The air in our incubator is kept humid by open water on the chamber floor. Design the pan that holds it.

Take the centre of a cooled spot on the floor, 76 mm across, as datum. A separate round cup, 110 mm in diameter and 32 mm high, will be welded into the pan directly over this spot, where excess moisture condenses. The water round the cup, up to its rim, must come to at least 1.2 L.

Two round bosses on the floor locate the pan. They stand 125 mm in front of and behind the datum, are 15 mm wide at the foot and 2 mm high. The pan's underside must still touch the floor at the cooled spot.

The floor is flat for 210 mm to each side and 226 mm to front and rear. The lowest shelf leaves 91 mm of height. Users lift the pan out by hand, full, with at most 40 N.

It sees 37 °C water, 70 % ethanol, and 180 °C when empty. 1,500 a year.

Water stands in it day and night and it goes through 180 °C, so it is 304 stainless. It is drawn from 1 mm sheet in one piece, without seams to harbour germs, and polished.

Inside it measures 170 x 360 mm. Less the cup that is 514 cm², which at 32 mm depth holds 1.6 L. The wall is 41 mm deep inside, 9 mm above the cup's rim, so water doesn't spill at once when the pan is tilted. Corners of 18 mm and a bottom radius of 5 mm suit a single draw and can be wiped out.

Two hollows pressed up into the floor fit over the bosses. They are 2.3 mm deep, 0.3 mm more than the bosses are high, so the pan lies flat on the cooled spot. Their sloping sides let it find its place within about 4 mm.

An 8 mm rim all round gives the fingers a hold. Pan and cup weigh about 1.0 kg; with 1.64 kg of water round the cup and 0.28 kg in it, when that is full too, that is 29 N to lift.

The model, in build123d:

```python
"""Water pan. The origin is 42 mm above the datum, level with the top of the rim; y points to the rear."""

from build123d import *

SHEET = 1
PAN_W = 170
PAN_L = 360
PAN_H = 42
PAN_R = 18
PAN_RIM = 8
PAN_NOSE = 5
DIMPLE_D = 12
DIMPLE_H = 2
DIMPLE_Y = 125
CUT = Mode.SUBTRACT


def block(x, y, z, mode=Mode.ADD):
    with Locations((sum(x) / 2, sum(y) / 2, sum(z) / 2)):
        Box(*(abs(b - a) for a, b in (x, y, z)), mode=mode)


def turned(profile):
    with BuildPart() as part:
        with BuildSketch(Plane.XZ):
            Polygon(*profile, align=None)
        revolve(axis=Axis.Z)
    return part.part


def drawn_face(length, width, corner, depth, nose, mouth, outer=False):
    """All that lies above the inner or the outer face of a drawn pan, whose flange has its top on z = 0."""
    t = SHEET * outer
    with BuildPart() as part:
        with BuildSketch(Plane.XY.offset(-t)):
            RectangleRounded(length + 2 * t, width + 2 * t, corner + t)
        extrude(amount=-depth)
        fillet(part.edges().group_by(Axis.Z)[0], nose + t)
        rim = part.edges().group_by(Axis.Z)[-1]
        block((-length / 2 - 150, length / 2 + 150), (-width / 2 - 200, width / 2 + 200), (-t, 30))
        fillet([edge for edge in part.edges() if any((edge.center() - other.center()).length < 0.01 for other in rim)], mouth + SHEET - t)
    return part.part


def drawn(form, outline):
    with BuildPart() as part:
        add(drawn_face(*form, outer=True))
        add(drawn_face(*form), mode=CUT)
        block((-999, 999), (-999, 999), (0, 40), CUT)
        extrude(outline, 600, both=True, mode=Mode.INTERSECT)
    return part.part


def outline(length, width, r, at=(0, 0)):
    with BuildSketch() as sketch:
        with Locations(at):
            RectangleRounded(length, width, r)
    return sketch.sketch


PAN_FORM = (PAN_W, PAN_L, PAN_R, PAN_H - SHEET, PAN_NOSE, 4)


def pan_notches(inset):
    r, high = DIMPLE_D / 2 + 4 - inset / 2, DIMPLE_H + 0.3 + SHEET - inset
    return [Pos(0, way * DIMPLE_Y, -PAN_H) * turned([(0, 0), (r + 1.5 * high, 0), (r, high), (0, high)]) for way in (-1, 1)]


with BuildPart() as part:
    add(drawn(PAN_FORM, outline(PAN_W + 2 * PAN_RIM, PAN_L + 2 * PAN_RIM, PAN_R + PAN_RIM)))
    add(pan_notches(0))
    add(pan_notches(SHEET), mode=CUT)

result = part.part
```
